Hair is wound on this 19 mm tube, which must pass air of up to 130 °C through at least 20% of its exposed surface. Measured from its lower end, a plastic collar surrounds it up to 25.5 mm, with a bore radius growing from 9.58 mm at the foot to about 9.8 mm at 22 mm, a wedge key 3 mm high that narrows from 3 to 1.4 mm, and opposite the key a 2.2 mm thread-forming screw at 9 mm; a plastic end cap with a 17 mm spigot, 6.5 mm long, closes it at 141.5 mm and has four shallow pockets at 138.5 mm. It bears 50 N of pull and 30 N sideways at its upper end, a clamp blade covers about 105° of it on the screw's side, and 100,000 are made a year.

Aluminium 5052-H32 strip, 0.9 mm thick, spreads the heat and forms well. The slots are pierced while it is flat, since a die inside a 17 mm bore would be slender. The strip is then rolled, seam welded and anodised, with the seam between two slot rows and under the blade.

Eighty slots of 6.6 × 3.4 mm open 1,600 of 6,900 mm², or 23%. Webs of about 4 mm remain. The side load gives 30 × 116 ≈ 3,500 N mm at the collar, about 16 MPa in the plain tube.

The foot is expanded after fitting to follow the collar's taper, with 0.045 mm of radial bite. The screw's hole is plunged inward, so that 0.9 mm of wall gives 1.4 mm of thread. A notch fits the key with 0.1 mm of play, and four dimples, 0.45 mm deep, lock the end cap.

The part in FreeCAD (millimetres):

```python
"""Barrel. Its origin is the middle of its lower end; heights named _Z and _TOP count from 31 mm below it. Foot, plunged hole and dimples are set once it is fitted."""

import FreeCAD as App
import Part
from FreeCAD import Vector
from math import radians, tan

BORE_DRAFT = 0.6
BARREL_R, BARREL_T = 9.5, 0.9
BARREL_Z, BARREL_TOP = 31, 172.5
SLOT_L, SLOT_W, SLOT_PITCH, SLOT_Z = 6.6, 3.4, 10.6, 67
ROWS, SLOTS = 8, 10
SEAM_AT, SEAM_GAP = 180 - 180 / ROWS, 0.12  # butt weld between two rows, under the blade
DIMPLES, DIMPLE_Z, DIMPLE_DEPTH, DIMPLE_BALL = 4, 169.5, 0.45, 1.3
KEY_W, KEY_TIP, KEY_H, KEY_PLAY = 3, 1.4, 3, 0.1  # a wedge that finds the barrel's notch and sets the rows to the hinge
COLLAR_R = 12
SEAT_PLAY, GRIP, FOOT_TOP = 0.08, 0.045, 52  # the barrel drops into its socket, and its foot is then expanded to fill it
NOTCH_Z = 53.4
SCREW_Z = 40
PIERCED_D, PILOT_D, PLUNGE_H = 0.9, 1.7, 0.5  # the screw forms its thread in a hole that is plunged in the fitted barrel

X, Z = Vector(1, 0, 0), Vector(0, 0, 1)


def slope(angle):
    return tan(radians(angle))


def turned(shape, angle):
    """The shape, turned about the barrel's axis."""
    return shape.rotated(Vector(0, 0, 0), Z, angle)


def slot_rows():
    """Each row's angle and the heights of its slots."""
    return [(360 * row / ROWS, [SLOT_Z + SLOT_PITCH * (i - row % 2 / 2) for i in range(SLOTS)]) for row in range(ROWS)]


def slot(z):
    """An upright slot's cutter on the +x side, with its middle at z."""
    r, half = SLOT_W / 2, (SLOT_L - SLOT_W) / 2
    a, b = Vector(COLLAR_R, -r, z - half), Vector(COLLAR_R, -r, z + half)
    c, d = Vector(COLLAR_R, r, z + half), Vector(COLLAR_R, r, z - half)
    outline = Part.Wire([
        Part.LineSegment(a, b).toShape(),
        Part.Arc(b, Vector(COLLAR_R, 0, z + half + r), c).toShape(),
        Part.LineSegment(c, d).toShape(),
        Part.Arc(d, Vector(COLLAR_R, 0, z - half - r), a).toShape(),
    ])
    return Part.Face(outline).extrude(X * (-COLLAR_R / 2))


def key_outline(play=0):
    """The key's wedge as (up, across) from the barrel's lower end."""
    foot, tip, top = KEY_W / 2 + play, KEY_TIP / 2 + play, KEY_H + 2 * play
    return [(0, -foot), (top, -tip), (top, tip), (0, foot)]


def socket_r(z):
    """The radius of the collar's bore at a height."""
    return BARREL_R + SEAT_PLAY + (z - BARREL_Z) * slope(BORE_DRAFT)


fitted = True

expanded = [(socket_r(BARREL_Z) + GRIP, BARREL_Z), (socket_r(FOOT_TOP) + GRIP, FOOT_TOP), (BARREL_R, NOTCH_Z)]
foot = expanded if fitted else [(BARREL_R, BARREL_Z)]
outside = [(r, z - BARREL_Z) for r, z in [*foot, (BARREL_R, BARREL_TOP)]]

profile = [Vector(r, 0, z) for r, z in [(r - BARREL_T, z) for r, z in reversed(outside)] + outside]
barrel = Part.Face(Part.makePolygon(profile + profile[:1])).revolve(Vector(0, 0, 0), Z, 360)

# the weld fills this gap; it is drawn open
seam = Part.makeBox(
    4 * BARREL_T, SEAM_GAP, 2 * BARREL_TOP, Vector(BARREL_R - 2 * BARREL_T, -SEAM_GAP / 2, -BARREL_TOP)
)
barrel = barrel.cut(turned(seam, SEAM_AT))

slots = [turned(slot(z - BARREL_Z), angle) for angle, heights in slot_rows() for z in heights]
barrel = barrel.cut(slots)

wedge = [Vector(COLLAR_R, across, up) for up, across in key_outline(KEY_PLAY)]
notch = Part.Face(Part.makePolygon(wedge + wedge[:1])).extrude(X * (-COLLAR_R / 2))
pierced = Part.makeCylinder(PIERCED_D / 2, COLLAR_R / 2, Vector(COLLAR_R / 2, 0, SCREW_Z - BARREL_Z), X)
barrel = barrel.cut(notch).cut(turned(pierced, 180))

if fitted:
    plunge_r = socket_r(SCREW_Z) + GRIP - BARREL_T - PLUNGE_H
    collar = Part.makeCylinder(
        PILOT_D / 2 + BARREL_T / 2, PLUNGE_H + BARREL_T / 2, Vector(plunge_r, 0, SCREW_Z - BARREL_Z), X
    )
    pilot = Part.makeCylinder(PILOT_D / 2, BARREL_R, Vector(plunge_r - BARREL_R / 2, 0, SCREW_Z - BARREL_Z), X)
    barrel = barrel.fuse(turned(collar, 180)).cut(turned(pilot, 180))

    core = Part.makeCylinder(BARREL_R - BARREL_T / 2, 2 * BARREL_TOP, Vector(0, 0, -BARREL_TOP))
    punch = Vector(BARREL_R + DIMPLE_BALL - DIMPLE_DEPTH, 0, DIMPLE_Z - BARREL_Z)
    dimple = Part.makeSphere(DIMPLE_BALL + BARREL_T, punch).common(core)
    ball = Part.makeSphere(DIMPLE_BALL, punch)
    for i in range(DIMPLES):
        angle = 360 * i / DIMPLES
        barrel = barrel.fuse(turned(dimple, angle)).cut(turned(ball, angle))

result = barrel
Part.show(result)
```
